This part carries the guided leg of a 430 kg measuring bridge along a granite rail 200 mm wide and 120 mm high; all positions count from the middle of the rail's top. Air pads sit 250 mm before and behind that point: 150 mm round and 30 mm thick on top, and 150 x 90 x 20 mm on both flanks, centred 60 mm down, each pushed by an M12 x 1 ball stud with a lock nut and loaded with up to 3950 N on top and 3000 N at the side. The leg's 220 x 390 mm flange stands 58 mm up, centred 20 mm inward and 55 mm forward; a ledge lies 120 mm down on the inner side, while on the outer side the rail overhangs and a separate plate, 146 mm down, must close under it. An air manifold hangs inside, above the middle of the rail, on two M4 screws; one hose reaches it from the outer side, and three go up into the leg. A sheet cover stands on top on four M5 spacers. We build 30 a year, for a measuring room.

Pads on three sides of a rail ask for a saddle. Milled from solid it would start as a block of about 108 kg and end at about 27 kg, so I sand-cast it in A356, stress-relieve it and mill only the joint faces.

The roof is 24 mm thick and 640 mm long. The cheeks are about 25 mm thick at the pads, with 1 degree of draft and 6 mm root radii. A flank pad's 3000 N acts 94 mm below the roof; over half the foot's length that makes about 6.5 MPa at the cheek's root, so stiffness has been bought, not strength.

The inner cheek ends 105 mm down, 15 mm above the ledge. The outer one goes down to 146 mm, where four M10 threads and two dowels take the closing plate. Spot faces square the flank studs' nuts to the drafted cheeks. Six M12 threads and two dowels hold the leg. Three holes in the roof and one in the outer cheek let the air hoses through.

The model, in OpenSCAD:

```openscad
// Drive foot.

$fn = 96;
eps = 0.01;

RAIL_X = 2785;
RAIL_W = 200;
RAIL_H = 120;

BROAD_T = 20;
LARGE_T = 30;
STUD_M = 12;
SPOT_D = 24;
MANIFOLD_T = 16;
MANIFOLD_SINK = 5;
FOOT_Y = 3350;
FOOT_L = 640;
FOOT_TOP = 58;
FOOT_ROOF = 34;
CHEEK_IN = 124;
CHEEK_OUT = 153;
INNER_CHEEK_Z = -105;
OUTER_CHEEK_Z = -146;
HOOK_T = 20;
Y_PAD_Y = 250;
DRAFT = 1.0;
ROOT_R = 6;
SLOPE = tan(DRAFT);
BEAM_Y = 3220;
BEAM_D = 150;
COLUMN_X = 2765;
PITCH = [[4, 0.7], [5, 0.8], [10, 1.5]];
SPACER_STUD = 7;
DOWEL_L = 24;
DOWEL_PRESS = 7.98;
DRILL_POINT = 1 / tan(59);

BROAD_NUT = 49;
FOOT_HOSE_HOLES = [[-18, -60], [-18, 60], [6, -90]];
FOOT_INLET = [CHEEK_OUT, 120, 16];
COLUMN_DOWELS = [[-60, -176], [35, 176]];

column = [COLUMN_X - RAIL_X, BEAM_Y + BEAM_D / 2 - FOOT_Y, FOOT_TOP];
roof = FOOT_TOP - FOOT_ROOF;

function outer(z) = CHEEK_OUT - (FOOT_TOP - z) * SLOPE;
function inner(z) = CHEEK_IN + (FOOT_ROOF - z) * SLOPE;
function end(z) = FOOT_L / 2 - (FOOT_TOP - z) * SLOPE;

// All holes run down from z = 0.

module bore(d, depth) {
    translate([0, 0, -depth - eps])
        cylinder(d = d, h = depth + 2 * eps);
}

// Blind hole that ends in the drill's point.
module drilled(d, depth) {
    rotate_extrude()
        polygon([[0, eps], [d / 2, eps], [d / 2, -depth], [0, -depth - d / 2 * DRILL_POINT]]);
}

// A blind thread, with the core hole running on.
module tapped(m, engaged) {
    pitch = lookup(m, PITCH);
    depth = engaged + 2 * pitch;
    translate([0, 0, -depth])
        cylinder(d = m, h = depth + eps);
    drilled(m - pitch, depth + 2 * pitch);
}

module dowel_hole() {
    drilled(DOWEL_PRESS, DOWEL_L / 2 + 3);
}

module stud_holes() {
    for (y = [-Y_PAD_Y, Y_PAD_Y]) {
        translate([0, y, LARGE_T])
            cylinder(d = STUD_M, h = FOOT_TOP + 1 - LARGE_T);
        for (s = [-1, 1])
            translate([s * RAIL_W / 2, y, -RAIL_H / 2])
                rotate([0, s * 90, 0]) {
                    translate([0, 0, BROAD_T])
                        cylinder(d = STUD_M, h = BROAD_NUT + 1 - BROAD_T);
                    translate([0, 0, BROAD_NUT])
                        cylinder(d = SPOT_D, h = 8);
                }
    }
}

module section() {
    top = FOOT_TOP;
    low = OUTER_CHEEK_Z;
    short = INNER_CHEEK_Z;
    offset(r = -ROOT_R) offset(delta = ROOT_R)
        polygon([
            [-outer(top), top], [-outer(short), short], [-inner(short), short], [-CHEEK_IN, FOOT_ROOF],
            [CHEEK_IN, FOOT_ROOF], [inner(low), low], [outer(low), low], [outer(top), top]
        ]);
}

// A saddle over the rail, drawn from its top face.
module foot_casting() {
    top = FOOT_TOP;
    low = OUTER_CHEEK_Z;
    intersection() {
        rotate([90, 0, 0])
            linear_extrude(FOOT_L + 2, center = true)
                section();
        rotate([90, 0, 90])
            linear_extrude(FOOT_L, center = true)
                polygon([[end(low), low], [end(top), top], [-end(top), top], [-end(low), low]]);
    }
}

module column_holes() {
    translate(column) {
        for (x = [-90, -30, 70], y = [-176, 176])
            translate([x, y, 0]) bore(12, roof);
        for (p = COLUMN_DOWELS)
            translate(p) dowel_hole();
    }
}

module hook_holes() {
    translate([138, 0, OUTER_CHEEK_Z]) mirror([0, 0, 1]) {
        for (y = [-210, -70, 70, 210])
            translate([0, y, 0]) tapped(10, 40 - HOOK_T);
        for (y = [-140, 140])
            translate([0, y, 0]) dowel_hole();
    }
}

module cap_holes() {
    for (x = [-110, 110], y = [-295, 295])
        translate([x, y, FOOT_TOP]) tapped(5, SPACER_STUD);
}

module manifold_holes() {
    for (s = [-1, 1])
        translate([s * 40, -s * 9, FOOT_ROOF])
            mirror([0, 0, 1])
                tapped(4, 20 - (MANIFOLD_T - MANIFOLD_SINK));
}

module hose_holes() {
    for (p = FOOT_HOSE_HOLES)
        translate([p[0], p[1], FOOT_TOP]) bore(18, roof);
    translate(FOOT_INLET)
        rotate([0, 90, 0])
            bore(14, CHEEK_OUT - CHEEK_IN + 1);
}

difference() {
    foot_casting();
    stud_holes();
    column_holes();
    hook_holes();
    cap_holes();
    manifold_holes();
    hose_holes();
}
```
